This arm joins one rotor of a hexacopter to its centre frame; 3,000 are needed a year. Radii are from the aircraft's axis, heights from the lower plate's top. The root enters a seat 27.6 mm wide between plates 22 mm apart, whose rim is at radius 120; four crush ribs in the seat follow the root's draft and grip it; a socket ends at radius 84. The motor axis crosses the motor plate's underside at radius 401, height 60, leaning 10° inward. Four M3 pod bolts stand 18.5 mm outboard, ±22.5, and 30 mm inboard, ±14.5, of that axis. Upright 4 mm screws pass at radii 111 and 160; a support slopes 10° under the arm at radius 160, height 5.3. A floating wire plug hangs on a 2 mm cross pin at radius 92.5, height 8. An aluminium box tube, 18 × 10 × 1 mm, is bonded underneath from 28.5 to 280 mm inboard of the motor and carries the wires. A slot through it, 13 mm long and 9.7 mm wide, leaves room for a boss round the screw at radius 160. Thrust is 25 N upward, outdoors.

Root, beam and motor pod have quite different shapes, and 3,000 a year pays for a mould that makes them as one piece in glass-filled nylon.

Thrust bends the root with 25 × 0.281 = 7 N m. Along the beam the aluminium tube takes most of the bending, so there the nylon is a thin cover: a 2 mm deck with triangular windows, and side walls of 2 to 3 mm. The bed is 0.5 mm wider than the tube on each flank, for glue. Where the arm flares to the root, two cheeks carry on the tongue's walls and hold the tube's end.

The mould opens along the motor axis, 10° off the upright screws, so these pass slots that are longer than wide. Outer faces have 1° of draft. The pod has a 2.5 mm wall and four 7 mm posts for its bolts. The tongue is hollow with 2.6 mm walls, leaving room for plug and wires, and its nose tapers to find the seat. Only the cross pin's hole is drilled afterwards.

Two places need care, or the part would catch in the mould. The shoulder under the tongue is 1.7 mm high, and upright it would be undercut by 0.3 mm; so it leans back by 11°, 10° for the mould's opening and 1° for draft. The posts' outer sides widen downward by 0.2 mm. On the inner sides of the two rear posts that would work against the core, so these narrow downward by 0.1 mm instead.

The model, in CadQuery:

```python
"""Arm. The origin is where the motor's axis crosses the motor plate's underside; x runs outward along the arm's top face and z up the motor's axis.
Heights in the constants are from the floor, which lies 395 mm below the lower plate's top; only CONTACT_H and the height in PLUG_PIN are from that plate's top."""

from math import cos, hypot, radians, sin, tan
import cadquery as cq

DRAFT, LOW_DRAFT = 1, 0.6
CLEAR = {2.2: 2.5, 2.5: 2.9, 2.9: 3.2, 3: 3.4}  # clearance hole by screw size
PLATE_R, PLATE_T, UPPER_T, PLATE_GAP = 120, 2, 1.5, 22
POWER_Z = 393
BAY_Z = POWER_Z + PLATE_T
UPPER_Z = BAY_Z + PLATE_GAP
DECK_Z = UPPER_Z + UPPER_T
LATCH_R = 111
CONTACT_H = 19.4
RISE, HEAD_R, HEAD_Z = 10, 401, 455
RISE_COS, RISE_SIN = cos(radians(RISE)), sin(radians(RISE))
ARM_SIDE = cq.Plane(
    origin=(-HEAD_R * RISE_COS - HEAD_Z * RISE_SIN, 0, HEAD_R * RISE_SIN - HEAD_Z * RISE_COS),
    xDir=(RISE_COS, 0, -RISE_SIN),
    normal=(0, -1, 0),
)
ARM_DEPTH, ARM_WALL, ARM_DECK, ARM_SWEEP = 12, 3, 2, 160  # wall and deck
ARM_WIDTHS = [(-295, 20, 0), (-276, 20, 60), (-205, 12.5, 300), (-50, 11.5, 25), (-28, 16, 0)]  # x, half width, blend
TONGUE_R, TONGUE_SPAN, TONGUE_HALF, TONGUE_WALL, TONGUE_NOSE = 84, (-330, -270), 13.8, 2.6, (4, 1)
PLUG_PIN = (92.5, 8)
PLUG_PIN_D = 2
TRUSS_START, TRUSS_PITCH, TRUSS_BAYS, TRUSS_HALF, TRUSS_RIB = -209, 14, 12, 6.8, 2.6
SPAR_W = 18
SPAR_BOND, BED_END = 0.5, -40  # the glue line at each flank, and the x where the spar's bed flares into the pod
CHEEK_T, CHEEK_SPAN = 2.4, (-286, -249)  # the tongue's walls run on as two cheeks that hold the spar where the root flares
POD_R, POD_TAIL, POD_FLANK, POD_WALL = 28, 32, 116, 2.5
POD_POSTS, POST_D = [(18.5, 22.5), (18.5, -22.5), (-30, 14.5), (-30, -14.5)], 7
DAMPER_R = 160


def polar(radius, angle):
    return radius * cos(radians(angle)), radius * sin(radians(angle))


def on_arm(radius, height):
    """A place given from the aircraft's axis and the floor, as x and z of the arm."""
    p = ARM_SIDE.toWorldCoords((radius, height))
    return p.x, p.z


def level(z):
    """A workplane square to the motor's axis."""
    return cq.Workplane("XY", origin=(0, 0, z))


def outline(points):
    """A sketch through corners (x, y) or (x, y, radius)."""
    sketch = cq.Sketch().polygon([p[:2] for p in [*points, points[0]]])
    for p in points:
        if len(p) == 3 and p[2]:
            corner = cq.selectors.NearestToPointSelector((p[0], p[1], 0))
            sketch = sketch.vertices(corner).fillet(p[2]).reset()
    return sketch


def both_sides(half):
    """Corners on the +y side, completed by their mirror images."""
    return [*half, *[(p[0], -p[1], *p[2:]) for p in half[::-1]]]


def pod_body(inset):
    """The pod, seen from above: round, with a tail toward the arm."""
    radius, tail = POD_R - inset, inset - POD_TAIL
    x, y = polar(radius, POD_FLANK)
    corner = y + (x - tail) / tan(radians(POD_FLANK))
    return (
        level(-ARM_DEPTH)
        .moveTo(x, -y)
        .threePointArc((radius, 0), (x, y))
        .lineTo(tail, corner)
        .lineTo(tail, -corner)
        .close()
        .extrude(ARM_DEPTH, taper=DRAFT)
    )


def cones(points, bottom_radius, top_radius):
    """Upright cones as tall as the arm is deep."""
    cone = cq.Solid.makeCone(bottom_radius, top_radius, ARM_DEPTH)
    return level(-ARM_DEPTH).pushPoints(points).eachpoint(lambda loc: cone.moved(loc), True)


def arm_body(plan, side):
    """A plan drawn on the arm's underside, raised with draft and trimmed to a side view."""
    profile = cq.Workplane(ARM_SIDE).placeSketch(outline(side)).extrude(40, both=True)
    return (
        level(-ARM_DEPTH)
        .placeSketch(outline(both_sides(plan)))
        .extrude(36, taper=DRAFT)
        .intersect(profile)
    )


SWEEP_R = HEAD_R - (HEAD_Z - DECK_Z) / tan(radians(RISE))
SHOULDER_LEAN = PLATE_T * tan(radians(RISE + DRAFT))  # below the tongue the shoulder leans back, to leave the mould
BEAM_SIDE = [(PLATE_R + 0.2 + SHOULDER_LEAN, POWER_Z), (HEAD_R, POWER_Z), (HEAD_R, HEAD_Z), (SWEEP_R, DECK_Z, ARM_SWEEP), (PLATE_R + 0.2, DECK_Z), (PLATE_R + 0.2, BAY_Z)]
TONGUE_SIDE = [(TONGUE_R, BAY_Z), (PLATE_R + 2, BAY_Z), (PLATE_R + 2, UPPER_Z), (TONGUE_R + 2, UPPER_Z), (TONGUE_R, UPPER_Z - 0.8)]
ARM_SLOTS = [(LATCH_R, (BAY_Z + UPPER_Z) / 2, 8.2, 4.4), (DAMPER_R, DECK_Z - 9, 7.6, 4.4)]  # upright pins pass slots drawn along the motor's axis: radius, height, length, width


def arm_channel():
    """The spar's bed under the arm, which widens and deepens at the root and passes two bosses and two cheeks."""
    bed, (heel, toe) = SPAR_W / 2 + SPAR_BOND, CHEEK_SPAN
    *root, _, neck = [(x, half - ARM_WALL, blend) for x, half, blend in ARM_WIDTHS]
    plan = [*root, (BED_END, bed), neck]
    shoulder, flat, roof = PLATE_R + ARM_WALL, DECK_Z - ARM_WALL, HEAD_Z - ARM_DECK / cos(radians(RISE))
    side = [(shoulder, POWER_Z), (HEAD_R, POWER_Z), (HEAD_R, roof), (HEAD_R - (roof - flat) / tan(radians(RISE)), flat), (shoulder, flat)]
    tunnel = [(TONGUE_R - 2, POWER_Z), (shoulder + 2, POWER_Z), (shoulder + 2, BAY_Z + CONTACT_H), (TONGUE_R - 2, BAY_Z + CONTACT_H)]
    channel = arm_body(plan, side).union(
        arm_body([(x, TONGUE_HALF - TONGUE_WALL) for x in TONGUE_SPAN], tunnel)
    )
    for radius, height, length, width in ARM_SLOTS:
        boss = (
            level(24)
            .pushPoints([(on_arm(radius, height)[0], 0)])
            .slot2D(length + 5.4, width + 5.4)
            .extrude(-36, taper=LOW_DRAFT)
        )
        channel = channel.cut(boss)
    flare = 2 * ARM_DEPTH * tan(radians(LOW_DRAFT))
    for side in (1, -1):
        cheek = [(heel, side * bed), (toe, side * bed), (toe, side * (bed + CHEEK_T)), (heel, side * TONGUE_HALF)]
        bottom = cq.Wire.makePolygon([cq.Vector(x, y, -ARM_DEPTH) for x, y in cheek], close=True)
        top = bottom.offset2D(flare, "intersection")[0].moved(cq.Location((0, 0, 2 * ARM_DEPTH)))
        channel = channel.cut(cq.Workplane(obj=cq.Solid.makeLoft([bottom, top], True)))
    return channel


def arm_core():
    """The room in pod and beam. Its core draws downward, so the rear posts' inner sides narrow downward."""
    return (
        pod_body(POD_WALL)
        .union(arm_channel())
        .cut(cones(POD_POSTS[2:], POST_D / 2 - 0.1, POST_D / 2))
    )


def arm_blank():
    slope = TRUSS_PITCH / 2 / TRUSS_HALF
    half_base = TRUSS_PITCH - TRUSS_RIB * hypot(1, slope)
    length, depth = TONGUE_NOSE
    blank = arm_body(ARM_WIDTHS, BEAM_SIDE).union(
        arm_body([(x, TONGUE_HALF) for x in TONGUE_SPAN], TONGUE_SIDE)
    )
    floor = cq.Plane(origin=ARM_SIDE.toWorldCoords((0, POWER_Z)), xDir=ARM_SIDE.xDir, normal=ARM_SIDE.yDir)
    for side in (1, -1):
        nose = [(TONGUE_R - length, side * (TONGUE_HALF - 2 * depth)), (TONGUE_R + length, side * TONGUE_HALF), (TONGUE_R - length, side * TONGUE_HALF)]
        blank = blank.cut(cq.Workplane(floor).polyline(nose).close().extrude(DECK_Z - POWER_Z))
    blank = (
        blank.union(pod_body(0))
        .union(cones(POD_POSTS, POST_D / 2, POST_D / 2 - 0.2))
        .cut(cones(POD_POSTS, CLEAR[3] / 2 + 0.1, CLEAR[3] / 2 - 0.05))
        .cut(arm_core())
    )
    for bay in range(TRUSS_BAYS):
        x, y = TRUSS_START + bay * TRUSS_PITCH, TRUSS_HALF * (-1) ** bay
        window = outline([(x - half_base, y, 1.2), (x + half_base, y, 1.2), (x, -y, 1.2)])
        blank = blank.cut(level(-ARM_DECK - 1).placeSketch(window).extrude(ARM_DEPTH, taper=DRAFT))
    for radius, height, length, width in ARM_SLOTS:
        slot = (
            level(-ARM_DEPTH)
            .pushPoints([(on_arm(radius, height)[0], 0)])
            .slot2D(length + 0.5, width + 0.5)
            .extrude(32, taper=LOW_DRAFT)
        )
        blank = blank.cut(slot)
    return blank


PLUG_PIN_AT = on_arm(PLUG_PIN[0], BAY_Z + PLUG_PIN[1])

plug_pin = (
    cq.Workplane("XZ")
    .pushPoints([PLUG_PIN_AT])
    .circle(PLUG_PIN_D / 2)
    .extrude(TONGUE_HALF, both=True)
)

result = arm_blank().cut(plug_pin)
```
